The camera head of a flying dolly hangs on a vertical shaft in two 7005 angular contact bearings, mounted back to back. We need the piece that sets the distance between their inner rings, and with it their preload.

Take the upper face of the lower inner ring as z = 0. The upper inner ring starts at z = 16 nominal. The true distance is the shoulder between the outer rings in that unit's own housing, measured after machining, and your piece must match it within 0.005 mm. The journal through it is 25 mm. The inner rings' faces are about 32 mm in outside diameter; beyond that are the seals, which must stay free. The stack is clamped endwise with about 5 kN. Damp air can reach it. Twelve a year, each staying with its housing.

The length can't be a catalogue size, because it follows each housing. I turn a plain ring with grinding stock, measure the housing, and grind both faces to match it. Nominal length is 16 mm.

The bore is 25.1 mm, so it slides over the 25 mm journal without locating on it. The outside is 31 mm, just inside the rings' 32 mm faces, which gives a wide seat that can't rub a seal. With 0.4 mm chamfers on all four edges, the bearing face runs from 25.9 to 30.2 mm, or 189 mm². The 5 kN clamp then presses with 26 MPa, so the ring hardly shortens and the preload stays as ground. Stainless 303 turns easily and needs no coating, which would spoil a 0.005 mm fit.

The part in build123d (millimetres):

```python
"""Pan spacer. Between the inner rings. Its faces are ground to its own housing's measured shoulder within 0.005, so that the nut gives the pair its own preload."""

from build123d import *

TILT_Z = 144
YOKE_TOP = TILT_Z + 324
FRAME_FOOT = YOKE_TOP + 15
TUBE = 40
BASE_THICK = 4
BASE_Z = FRAME_FOOT + TUBE
BASE_TOP = BASE_Z + BASE_THICK
PAN_JOURNAL = 25
PAN_SHOULDER = 30
PAN_LOWER, PAN_UPPER, PAN_NUT, PAN_THREAD_END, PAN_END = (BASE_TOP + z for z in (6, 34, 70, 80, 94))  # heights on the shaft
BEARINGS = {"685": (5, 11, 5), "6001": (12, 28, 8), "6803": (17, 26, 5), "6900": (10, 22, 6), "7005": (25, 47, 12)}
LEAD_IN = 0.4


def section(points):
    with BuildSketch(Plane.XZ) as half:
        Polygon(*points, align=None)
    return half.sketch


def stepped(start, outside, inside=(), edge=LEAD_IN):
    """The half section of a turned piece: (diameter, end) from z = start upward, outside and inside, with its edges broken."""
    def run(steps):
        ends = [start, *(z for _, z in steps)]
        return [Vector(d / 2, z) for k, (d, _) in enumerate(steps) for z in ends[k:k + 2]]
    sharp = run(outside) + run(inside or [(0, outside[-1][1])])[::-1]
    points = []
    for a, b, c in zip(sharp[-1:] + sharp, sharp, sharp[1:] + sharp[:1]):
        if b.X > 0 and (b - a).cross(c - b).Z > 0 and min((b - a).length, (c - b).length) > 2.2 * edge:
            points += [b + (a - b).normalized() * edge, b + (c - b).normalized() * edge]
        else:
            points.append(b)
    return section([(p.X, p.Y) for p in points])


stock = 0

end = PAN_UPPER - PAN_LOWER - BEARINGS["7005"][2] + stock
with BuildPart() as spacer:
    revolve(stepped(-stock, [(PAN_SHOULDER + 1, end)], [(PAN_JOURNAL + 0.1, end)], edge=LEAD_IN + stock), Axis.Z)

result = spacer.part
```
